We need 5,000 central pinions a year for a small greased planetary gear, each taking up to 0.95 N m from an input hub at up to 5,000 rpm. Three planets surround it, 120° apart on a 9 mm radius, with 27 teeth of module 0.4, a 20° pressure angle and 8 mm of width; their teeth are already 0.01 mm thin, and each mesh may have 0.02 mm of play. Taking the planets' front faces as zero, a wall stands 1.2 mm in front, and the steel hub begins 8.8 mm behind, 10.5 mm across, with a 6 mm bore 10.7 mm deep. The pinion is pushed in blind between the planets at assembly.

A 9 mm centre distance and 27-tooth planets leave 18 teeth for the pinion, just enough to avoid undercut. Each mesh carries 950 / 3.6 / 3 = 88 N, and every tooth meets all three planets in succession, so I hob it from 16MnCr5 and case-harden it.

The teeth are 9.5 mm long, so they overlap the planets at both ends. The first 0.8 mm is chamfered almost to the root, which lets the pinion find its way in blind.

A plain shank, 6.02 mm across and 8 mm long, is ground for a press fit in the hub. It is thinner than the 6.2 mm tooth root, so the hob can run out over it. The 0.02 mm of interference presses with about 230 MPa and holds roughly 11 N m at a friction of 0.12, so no key is needed. The teeth are thinned by 0.01 mm for their half of the play.

The model, in CadQuery:

```python
"""Sun gear, the central pinion.

z = 0 is its front end, 0.7 mm in front of the planets' front faces; z points to the rear, toward the hub.
"""

import math
import cadquery as cq

LEAD_IN = 0.3  # chamfer on the end of the shank
LIGHT_PRESS = 0.02  # steel in steel: the ground shank in the hub's reamed bore
MODULE = 0.4
PRESSURE_ANGLE = 20
BACKLASH = 0.01
SUN_Z = 18
TOOTH_LEAD_IN = 0.4
SUN_FACE = 9.5
SUN_SHANK_D = 6
SUN_SHANK_L = 8


def polar(radius, angle):
    return radius * math.cos(math.radians(angle)), radius * math.sin(math.radians(angle))


def gear_outline(teeth, addendum=1.0, dedendum=1.25, thinner=BACKLASH):
    """Involute spur teeth, the first on +x."""
    pitch_r, alpha = MODULE * teeth / 2, math.radians(PRESSURE_ANGLE)
    base_r, tip_r, root_r = pitch_r * math.cos(alpha), pitch_r + addendum * MODULE, pitch_r - dedendum * MODULE

    def flank(radius, centre, side):
        roll = math.acos(min(base_r / radius, 1))
        half = (math.pi * MODULE / 2 - thinner) / (2 * pitch_r) + math.tan(alpha) - alpha - math.tan(roll) + roll
        return polar(radius, centre + side * math.degrees(half))

    step = 360 / teeth
    outline = cq.Workplane("XY").moveTo(*flank(root_r, -step, 1))
    for centre in (step * k for k in range(teeth)):
        outline = (
            outline.lineTo(*flank(root_r, centre, -1))
            .lineTo(*flank(base_r, centre, -1))
            .threePointArc(flank(pitch_r, centre, -1), flank(tip_r, centre, -1))
            .lineTo(*flank(tip_r, centre, 1))
            .threePointArc(flank(pitch_r, centre, 1), flank(base_r, centre, 1))
            .lineTo(*flank(root_r, centre, 1))
        )
    return outline.close()


SUN_TIP_D = MODULE * (SUN_Z + 2)
SUN_NOSE = 2 * TOOTH_LEAD_IN  # it leads the sun in between the planets

blank = cq.Workplane("XY").circle((SUN_TIP_D + 0.1) / 2).extrude(SUN_FACE).faces("<Z").edges().chamfer(SUN_NOSE)
shank = (
    cq.Workplane("XY", origin=(0, 0, SUN_FACE))
    .circle((SUN_SHANK_D + LIGHT_PRESS) / 2)
    .extrude(SUN_SHANK_L)
    .faces(">Z")
    .edges()
    .chamfer(LEAD_IN)
)

result = gear_outline(SUN_Z).extrude(SUN_FACE).intersect(blank).union(shank)
```
